Needed 3,000 times a year, this cover guards the turning nut on top of a vacuum capacitor, holds the drive shaft's ball bearing (19 mm outside, 6 mm wide, no thrust) and centres the motor's mount. With height 0 at the underside of a terminal plate that has a 32 mm hole, the part stands in a 37.5 mm recess, 2 mm deep, round a fixed tube of 21.96 mm that ends at 10 mm; the plate presses it down through an O-ring, 33 mm inside with a 1.5 mm cord. The nut, 17 mm across its set screws, ends at 21.5 mm, the bearing lies from 23 to 29 mm, the mount's 28.12 mm hole from 23 to 26 mm, and a coupling hub turns above 34 mm on a 7.8 mm shaft. A bellows below moves 10 cm³ of air in 1.2 s, which must get out between plate and mount.

The sleeve ties the bearing and the mount to the fixed tube, so its bores and outside must be true to each other. It is turned from aluminium 6061, which is light and cuts easily, and anodised black.

The 22 mm bore slips over the fixed tube and clears the nut's set screws by 2.5 mm. A 19 mm bore above holds the bearing, and ends 0.5 mm past it so that the lip never loads it. The lip's 16 mm hole clears the shaft.

Outside, 28 mm leaves the mount 0.06 mm all round, and a 2.5 mm radius leads it on. The top at 31.5 mm stays 2.5 mm below the hub.

The foot is 37 mm across and 0.85 mm thick. It leaves 1.15 mm for the O-ring, which is squeezed by 23% and holds the sleeve down without exact heights.

A 2 mm hole at 15 mm lets the air out at about 3 m/s.

CAD program (FreeCAD, mm):

```python
"""Sleeve."""

import FreeCAD as App
import Part
from FreeCAD import Vector

LEAD_IN = 0.5
BODY_H = 98
GUIDE_Z = 20
GUIDE_L = 41
PITCH = 0.75
TURNS = 12
STROKE = PITCH * TURNS
SCREW_Z = GUIDE_Z + GUIDE_L
COLLAR_T = 2
LEDGE_Z = SCREW_Z + COLLAR_T + STROKE
LEDGE_T = 3
SUPPORT_D = 22
VENT_D = 2
RECESS_T = 2
THRUST_H = 5.5
NUT_Z = LEDGE_Z + LEDGE_T + THRUST_H
NUT_L = 39
SHAFT_Z = NUT_Z + NUT_L
SHOULDER_T = 1.5
BEARING_D = 19
BEARING_H = 6
BEARING_Z = SHAFT_Z + SHOULDER_T
SLEEVE_D, SLEEVE_H, SLEEVE_R = 28, 31.5, 2.5
SLEEVE_HOLE, SLEEVE_SOCKET, SLEEVE_VENT = 16, 22, 15
SLEEVE_FOOT_D, SLEEVE_FOOT_T = 37, 1.9
O_RING_BORE = 33
O_RING_ROOM = 1.15
SLEEVE_LIP = BEARING_Z + BEARING_H + 0.5 - BODY_H  # clear of the bearing


def rod(d, low, high):
    """A round along z."""
    return Part.makeCylinder(d / 2, high - low, Vector(0, 0, low))


body = rod(SLEEVE_D, -RECESS_T, SLEEVE_H)
top_rim = [e for e in body.Edges if abs(e.CenterOfMass.z - SLEEVE_H) < 1e-3]
body = body.makeFillet(SLEEVE_R, top_rim)
body = body.multiFuse([
    rod(SLEEVE_FOOT_D, -RECESS_T, -O_RING_ROOM),
    rod(O_RING_BORE, -RECESS_T, SLEEVE_FOOT_T - RECESS_T),
]).removeSplitter()

body = body.cut(rod(SUPPORT_D, -RECESS_T, SLEEVE_SOCKET))
body = body.cut(rod(BEARING_D, 0, SLEEVE_LIP))
body = body.cut(Part.makeCone(BEARING_D / 2 + LEAD_IN, BEARING_D / 2, LEAD_IN,
                              Vector(0, 0, SLEEVE_SOCKET)))
body = body.cut(rod(SLEEVE_HOLE, 0, SLEEVE_H))
body = body.cut(Part.makeCylinder(VENT_D / 2, SLEEVE_D,
                                  Vector(0, 0, SLEEVE_VENT), Vector(0, 1, 0)))

result = body.removeSplitter()
Part.show(result)
```
